- Joins propeller, rotor bell and bearings in a small direct-drive motor.
- Datum: motor's mounting face at z = 0.
- Two 684 bearings with 4 mm bores, at z 1.5 to 5.5 and 10 to 14. Inner rings are 5.6 mm across; the shields beside them must not be touched.
- Bell hub: bore 5.2 mm, z 15.2 to 18.5, pressed on from above.
- Propeller: 5.05 mm bore, 7 mm high, on top of the hub. Its M5 nut is 5.8 mm high and must clamp propeller and hub together.
- From below, an M2.5 × 5 screw with a 0.5 mm washer squeezes an O-ring of 1 mm cord against the lower inner ring, to take up end play.
- 18 N pulls upward; 30,000 rpm; 0.22 N m; crashes bend shafts.
- 4,000 a year, outdoors in dry weather.

Bearing fits and crash bending both want a hard, smooth steel that resists rust. The shaft is 420 stainless, turned from both ends and hardened. The 3.99 mm journal and the 5.23 mm hub seat are then ground in one holding, so they share an axis.

Between them is a 6.4 mm collar. The nut draws propeller and hub down onto it, so the clamping never loads the bearings. Below the collar a 5.4 mm land, 0.4 mm high, touches only the upper bearing's inner ring and holds the collar off the shield.

The lower end stops at z = 0.75. That leaves 0.75 mm for the 1 mm O-ring, a squeeze of a quarter. Its screw gets a 2.5 mm threaded hole 5.5 mm deep.

Above the hub a 5 mm stud stands 13.5 mm high, 0.7 mm more than propeller and nut. A 2.5 mm hole, 8 mm deep, lightens its end and leaves the shaft solid through the hub.

The model, in FreeCAD:

```python
"""Motor shaft. The propeller nut draws the bell's hub down on the collar; the land under it rests on the upper bearing."""

import FreeCAD as App
import Part
from FreeCAD import Vector

TUBE_TOP = 14
PRESS = 0.03
LEAD_IN = 0.3
CEILING_Z = 15.2
SEAT_Z = 18.5
HUB_BORE = 5.2
JOURNAL_D, SHAFT_Z, LAND_D, LAND_H, COLLAR_D = 3.99, 0.75, 5.4, 0.4, 6.4
STUD_D = 5
STUD_L = 13.5
HOLLOW_D = 2.5
HOLLOW_L = 8
SHAFT_TOP = SEAT_Z + STUD_L
KEEPER_D = 2.5
KEEPER_THREAD = 5.5


def turned(profile):
    """A solid of revolution about z from corners (radius, z)."""
    points = [Vector(r, 0, z) for r, z in profile]
    face = Part.Face(Part.makePolygon(points + points[:1]))
    return face.revolve(Vector(0, 0, 0), Vector(0, 0, 1), 360)


journal, seat, stud, land_top = JOURNAL_D / 2, (HUB_BORE + PRESS) / 2, STUD_D / 2, TUBE_TOP + LAND_H
shaft = turned([(0, SHAFT_Z), (journal - LEAD_IN, SHAFT_Z), (journal, SHAFT_Z + LEAD_IN), (journal, TUBE_TOP), (LAND_D / 2, TUBE_TOP), (LAND_D / 2, land_top),
                (COLLAR_D / 2, land_top), (COLLAR_D / 2, CEILING_Z), (seat, CEILING_Z), (seat, SEAT_Z - 2 * LEAD_IN), (stud, SEAT_Z - LEAD_IN / 3),
                (stud, SHAFT_TOP - 0.5), (stud - 0.5, SHAFT_TOP), (0, SHAFT_TOP)])
shaft = shaft.cut(Part.makeCylinder(HOLLOW_D / 2, HOLLOW_L, Vector(0, 0, SHAFT_TOP - HOLLOW_L)))
shaft = shaft.cut(Part.makeCylinder(KEEPER_D / 2, KEEPER_THREAD, Vector(0, 0, SHAFT_Z)))
shaft = shaft.cut(Part.makeCylinder(2.05 / 2, KEEPER_THREAD + 1.5, Vector(0, 0, SHAFT_Z)))

result = shaft.removeSplitter()
Part.show(result)
```
